This is the middle of a 60 mm servo motor's casing; it holds the stator and takes its heat away. Datum: rear end, on the axis; z forward, x toward the leads.

- Shields close both ends, 73 mm apart; their spigots, each with an O-ring of 1 mm cord, fit bores of 53 (rear) and 55 (front).
- Stator: 55.09 across, from z = 17 to 61, fitted hot.
- Four M3 tie screws pass along it at (25.7, -15.5) and each quarter turn.
- On the flat at x = 30, as (y, z): lead plug 9.8 x 3.6 at (2.5, 6.2); M2.5 earth screw at (10.8, 4.8); M2 outlet screws at (13, 11) and (-4, 11); 2 mm stator dowel at (-3.5, 19). The lead outlet covers them all, on a rubber gasket; its foot is 22 x 24 at (4.5, 12).
- M5 bolts with 8.5 mm heads stand at the corners, 35 mm from the axis.
- Peak torque 3.8 N m. Splashed and dusty.
- 3,000 a year; no room for draft.

The section is the same from end to end and there is no room for draft, so I extrude it in 6063-T6, which also conducts heat well. The tie-screw holes run right through and belong to the section. Its corners are cut back to a 59.5 mm barrel, which leaves 5.25 mm from each bolt's axis, enough for a head of 4.25 mm radius.

Boring gives 55 mm in front and 53 behind. The 1 mm step between them stops the stator at z = 17. Both mouths are chamfered to lead the O-rings in.

The leads' side stays a plain flat, 35 mm wide between its rounded edges, with a 10.6 x 5 window that clears the plug by 0.4 and 0.7 mm a side, but by only 0.14 mm at the plug's square corners, as the window's own are rounded to 1.5. That is too tight for a plug whose socket sits on the stator: WINDOW_R must come down to 1, which leaves 0.33 mm there. If the dowel alone held the peak torque, it would carry 3.8 / 0.0275 = 138 N. On 2.7 mm of wall that is 26 MPa, which the alloy bears easily.

The thinnest place is between tie holes and front bore: 0.8 mm, and 0.4 at the chamfered mouth.

The model, in CadQuery:

```python
"""Housing. Origin on its rear end. The stator stops on the step between the two bores."""

from math import cos, radians, sin
import cadquery as cq

CLEAR = {2: 2.4, 2.5: 2.9, 3: 3.4}
LEAD_IN = 0.4
FRAME = 60
LOBE = 19
BARREL = 59.5
HOUSING_Z = 43  # the housing's rear end; this and every other z among these constants counts from the motor's rear end
FRONT_Z = 116
TIE_AT = (25.7, -15.5)
BORE_FRONT = 55
BORE_REAR = 53
STACK_Z = 60
PIN = (2, 4)
PIN_AT = (-3.5, 62)
BOBBIN_H = 7.5
STAR_T = 1
STAR_Z = STACK_Z - BOBBIN_H - STAR_T
PHASE_HEADER = (12, 4.6, 10)
PHASE_WINDOW = (10.6, 5)
WINDOW_R = 1.5
PHASE_AT, EARTH_AT = (2.5, STAR_Z - PHASE_HEADER[1] / 2), (10.8, 47.8)  # y, and z from the motor's rear end, on the housing's flat under the power outlet
OUTLET_SCREW = (-1, 8.5)
POWER_OUTLET_AT = (4.5, 55)


def turned(point, angle):
    c, s = cos(radians(angle)), sin(radians(angle))
    return point[0] * c - point[1] * s, point[0] * s + point[1] * c


def shifted(points, by):
    return [(p[0] + by[0], p[1] + by[1], *p[2:]) for p in points]


TIES = [turned(TIE_AT, 90 * k) for k in range(4)]
OUTLET_SCREWS = [(OUTLET_SCREW[0], s * OUTLET_SCREW[1]) for s in (-1, 1)]


def frame_body(length):
    """The motor's section: four flats, with the corners cut back to the barrel for the fixing bolts."""
    return (
        cq.Workplane("XY")
        .rect(FRAME, 2 * LOBE)
        .extrude(length)
        .union(cq.Workplane("XY").rect(2 * LOBE, FRAME).extrude(length))
        .union(cq.Workplane("XY").circle(BARREL / 2).extrude(length))
        .edges("|Z")
        .fillet(1.5)
    )


length, step = FRONT_Z - HOUSING_Z, STACK_Z - HOUSING_Z
front, rear = BORE_FRONT / 2, BORE_REAR / 2

ties = cq.Workplane("XY").pushPoints(TIES).circle(CLEAR[3] / 2).extrude(length)
bore = (
    cq.Workplane("XZ")
    .polyline([(0, 0), (rear + LEAD_IN, 0), (rear, 2 * LEAD_IN), (rear, step), (front, step), (front, length - 2 * LEAD_IN),
               (front + LEAD_IN, length), (0, length)])
    .close()
    .revolve(360, (0, 0, 0), (0, 1, 0))
)
housing = frame_body(length).cut(ties).cut(bore)

y, z = POWER_OUTLET_AT
screws = [(y + across, z + along - HOUSING_Z) for along, across in OUTLET_SCREWS]
window, earth, pin = shifted([PHASE_AT, EARTH_AT, PIN_AT], (0, -HOUSING_Z))
flat = cq.Plane.named("YZ", origin=(FRAME / 2, 0, 0))
housing = (
    housing
    .cut(cq.Workplane(flat).pushPoints(screws).circle(1).extrude(-9))
    .cut(cq.Workplane(flat).center(*window).rect(*PHASE_WINDOW).extrude(-9).edges("|X").fillet(WINDOW_R))
    .cut(cq.Workplane(flat).center(*earth).circle(1.25).extrude(-9))
    .cut(cq.Workplane(flat).center(*pin).circle(PIN[0] / 2).extrude(-9))  # reamed H7
)

result = housing
```
